- Protects 52 V power cables that run between a seated pilot's legs.
- Datum: x aft from the craft's front posts; height from the top of the tube that the cables follow.
- Two plastic cable guides, 12 mm thick, stand at x 370 and 550. Each is 33 mm wide at its top, 121.9 mm up, and widens evenly to 99 mm at 34 mm up.
- Each guide has a 3.3 mm pilot hole, 13 mm deep, in the middle of its top.
- A cross tube ends at x 330 and the saddle begins at x 590.
- Boots and knees rub against it. It must come off for inspection from above.
- Two a year, for dry halls.

Legs rub here at every mount and dismount, so the cables get a smooth metal hood that follows the guides. It is 1.5 mm 5052-H32, laser cut, deburred by hand and bent twice. The cut edges lie near the pilot's legs, hence the hand work. That is not enough for the four lower corners of the flanks: left square, a deburred corner can still gash a leg. So they are rounded to 6 mm in the laser-cut blank.

The flat top rests on both guides. The flanks lean out at about 20°, like the guides' own sides, with 0.5 mm of play so that the hood drops on without force. They reach down to 20 mm above the tube, past the guides' widest point.

It runs from x 340 to 585, which leaves 10 mm to the cross tube and 5 mm to the saddle. Both guides lie inside that length, 30 and 35 mm from its ends.

Two 4.5 mm holes on the centreline take tapping screws into the guides. With those out, the hood lifts straight off.

The part in build123d (millimetres):

```python
"""Trunk cover. It lies on two guides and follows their flanks; z = 0 is the underside of its flat top, 121.9 above the tube."""

from build123d import *

ON_BASE = (Align.CENTER, Align.CENTER, Align.MIN)
UP = (0, 0, 1)
CLEAR = {3: 3.4, 4: 4.5, 5: 5.5, 6: 6.6, 8: 8.5}
TUBE = 30
FACE = TUBE / 2
RAIL_Z = (360, 610)
ARM_Z = tuple(z + TUBE for z in RAIL_Z)  # the cross arms lie on the rails
DECK_Z = RAIL_Z[0] + FACE
ESC_PORT_H = 14
PACK_PITCH = 96
PACK_X = [(k - 1.5) * PACK_PITCH for k in range(4)]
SHEET_CORNER = 6
LANES = (16, 34)
DC_D = 8
SIGNAL_D = 4
TRUNK_Y, TRUNK_Z, TRUNK_PITCH, SIGNAL_Z = 5, ARM_Z[0] + FACE + ESC_PORT_H, 8.2, 409
GUIDE_X = (160, 370, 550, 1080, 1430, 1780)
GUIDE_RIM = 6
GUIDE_CROWN = 15
GUIDE_PLAY = 1.5
COVER_X, COVER_T, COVER_DROP, COVER_PLAY = (340, 585), 1.5, 14, 0.5  # over the leads between the pilot's legs


def folded(plane, corners, thickness, radius):
    """Section of a bent strip, from the corners of its middle line and its inside radius."""
    with BuildSketch(plane) as section:
        with BuildLine():
            FilletPolyline(*corners, radius=radius + thickness / 2)
        trace(line_width=thickness)
    return section.sketch


def drill(holes):
    """Holes as (mouth, direction, diameter, depth), in the piece that is being built."""
    for mouth, way, d, depth in holes:
        with Locations(Plane(mouth, z_dir=way)):
            Cylinder(d / 2, depth, align=ON_BASE, mode=Mode.SUBTRACT)


GUIDE_SLOT_Z = SIGNAL_Z - DECK_Z
GUIDE_WINDOW = (2 * (TRUNK_Y + GUIDE_PLAY) + DC_D, TRUNK_Z + (2 * len(PACK_X) - 1) * TRUNK_PITCH + DC_D / 2 + GUIDE_PLAY - SIGNAL_Z)
GUIDE_SLOT = (2 * (LANES[1] + GUIDE_PLAY) + SIGNAL_D, SIGNAL_D + 2 * GUIDE_PLAY)
GUIDE_H = GUIDE_SLOT_Z + GUIDE_WINDOW[1] + GUIDE_CROWN
GUIDE_FLANK = [(GUIDE_SLOT[0] / 2 + 2 * GUIDE_RIM, GUIDE_SLOT_Z), (GUIDE_WINDOW[0] / 2 + GUIDE_RIM, GUIDE_H)]
COVER_SCREW_X = [x for x in GUIDE_X if COVER_X[0] < x < COVER_X[1]]

(foot_y, foot_z), (top_y, top_z) = GUIDE_FLANK
lean, depth = (foot_y - top_y) / (top_z - foot_z), top_z - foot_z + COVER_DROP
top = top_y + COVER_T / 2 + COVER_PLAY
half = [(top + lean * depth, -depth), (top, COVER_T / 2)]
with BuildPart() as cover:
    extrude(folded(Plane.YZ.offset(COVER_X[0]), [(-y, z) for y, z in half] + half[::-1], COVER_T, COVER_T), COVER_X[1] - COVER_X[0], dir=(1, 0, 0))
    fillet(cover.edges().group_by(SortBy.LENGTH)[0], SHEET_CORNER)  # the flanks' lower corners: their edges, as long as the sheet is thick, are the shortest
    drill([((x, 0, 0), UP, CLEAR[4], COVER_T) for x in COVER_SCREW_X])

result = cover.part
```
